- The lower yoke of a passive three-axis wrist that carries 9 kg. It turns 90 degrees each way about an upright axis and holds the first tilt axis. Three a year.
- Datum: the point where all axes meet.
- Below: a fixed base, its top at 42 down. A 10 mm shaft on the upright axis is pressed into this part.
- Two screw heads on the base, 7 across and 4 high, stand 25.5 from the axis, at 110 degrees either side of straight ahead. They must end the turn.
- Above: two bearing ears, 74 apart over their outsides, each 7 thick and 40 wide. Their feet are 14 down, with M2.5 screws at ±17.4.
- The upper yoke tilts 33 degrees sideways. Its lower edge then runs from 16 out and 28.4 down to 22 out and 32.2 down.
- Side push: 90 N at the datum.

The ears and the shaft ask for a U, 74 long and 40 wide, milled from one block of 6061. The legs are 7 thick, like the ears, and end in M2.5 threads, 9 deep.

The foot runs 1 mm above the base, at 41 down. The floor is 10 thick, enough seat for the pressed shaft, so its top is at 31. The tilting yoke comes to 30.9 at the fork's edge, so it just clears at 33 degrees and touches right after. Inner corners of 10 radius stiffen the legs and suit a large cutter.

The turn needs no extra stop piece. A ring groove under the floor, 8 wide and 3.5 deep, lets the screw heads pass with 0.5 over them. A land left at the front meets one head at 90 degrees each way. Under the side push the moment at the foot is 90 × 41 = 3.7 N m. Even taken on the 6.5 left above the groove, that is about 13 MPa.

The part in CadQuery (millimetres):

```python
"""Gimbal fork."""

import math
import cadquery as cq

GIMBAL_YAW = 90
PITCH = {2: 0.4, 2.5: 0.45, 3: 0.5, 4: 0.7, 5: 0.8, 6: 1.0, 8: 1.25, 10: 1.5, 12: 1.0, 16: 1.5}  # M12 and M16 are the fine threads of panel fittings
CAP_HEAD = {2: (3.8, 1.5), 2.5: (4.5, 2), 3: (5.5, 2.5), 4: (7, 3), 5: (8.5, 4), 6: (10, 5)}  # diameter, key
PLATFORM_T = 14
GIMBAL_H = 62
BASE_T = 13
BASE_TOP = PLATFORM_T / 2 + BASE_T
FORK_L, FORK_W, FORK_FLOOR, FORK_GAP, THROAT_R = 74, 40, 10, 1, 10
FORK_EAR = 7
EAR_FOOT = 14
EAR_SCREW_Y = 17.4
YAW_SEAT = 10
YAW_STOP_R, YAW_STOP_AT, YAW_GROOVE = 25.5, 110, (8, 3.5)  # two screw heads on the base end the fork's ring groove


def sin(degrees):
    return math.sin(math.radians(degrees))


def cos(degrees):
    return math.cos(math.radians(degrees))


def polar(radius, degrees):
    return radius * cos(degrees), radius * sin(degrees)


def corners(width, length):
    return [(x * width / 2, y * length / 2) for x in (-1, 1) for y in (-1, 1)]


def tapped(body, size, depth, places):
    """Blind threads, with the tap drill's hole running on under them."""
    return (
        body.pushPoints(places).hole(size, depth)
        .pushPoints(places).hole(size - PITCH[size], depth + 2 * PITCH[size])
    )


def stop_groove(radius, size, pin, middle, swing):
    """An arc groove in the face z = 0; its round ends meet a pin of this diameter that swings so far each way from middle."""
    width, depth = size
    half = swing - math.degrees((width - pin) / 2 / radius)
    inner, outer = radius - width / 2, radius + width / 2
    first, last = middle - half, middle + half

    def tip(degrees, side):
        x, y = polar(radius, degrees)
        dx, dy = polar(width / 2, degrees + side * 90)
        return x + dx, y + dy

    return (
        cq.Workplane("XY")
        .moveTo(*polar(outer, first))
        .threePointArc(polar(outer, middle), polar(outer, last))
        .threePointArc(tip(last, 1), polar(inner, last))
        .threePointArc(polar(inner, middle), polar(inner, first))
        .threePointArc(tip(first, -1), polar(outer, first))
        .close()
        .extrude(depth)
    )


FORK_FOOT = BASE_TOP + FORK_GAP - GIMBAL_H


def clevis(length, back, thickness):
    """A U along x with its back at z = back; an ear is screwed onto the end of each leg."""
    way = math.copysign(1, back)
    throat = (
        cq.Workplane("XY")
        .box(length - 2 * FORK_EAR, 2 * FORK_W, 2 * (abs(back) - thickness))
        .edges("|Y").fillet(THROAT_R)
    )
    piece = (
        cq.Workplane("XY")
        .box(length, FORK_W, abs(back) - EAR_FOOT)
        .translate((0, 0, (back + way * EAR_FOOT) / 2))
        .cut(throat)
    )
    leg_ends = cq.Workplane(cq.Plane(origin=(0, 0, way * EAR_FOOT), xDir=(1, 0, 0), normal=(0, 0, -way)))
    return tapped(piece.copyWorkplane(leg_ends), 2.5, 9, corners(length - FORK_EAR, 2 * EAR_SCREW_Y))


def make_gimbal_fork():
    seat = cq.Workplane("XY", origin=(0, 0, FORK_FOOT)).circle(YAW_SEAT / 2).extrude(FORK_FLOOR)
    groove = stop_groove(YAW_STOP_R, YAW_GROOVE, CAP_HEAD[4][0], 180, 180 - YAW_STOP_AT + GIMBAL_YAW)
    return (
        clevis(FORK_L, FORK_FOOT, FORK_FLOOR)
        .cut(seat)
        .cut(groove.translate((0, 0, FORK_FOOT)))
    )


result = make_gimbal_fork()
```
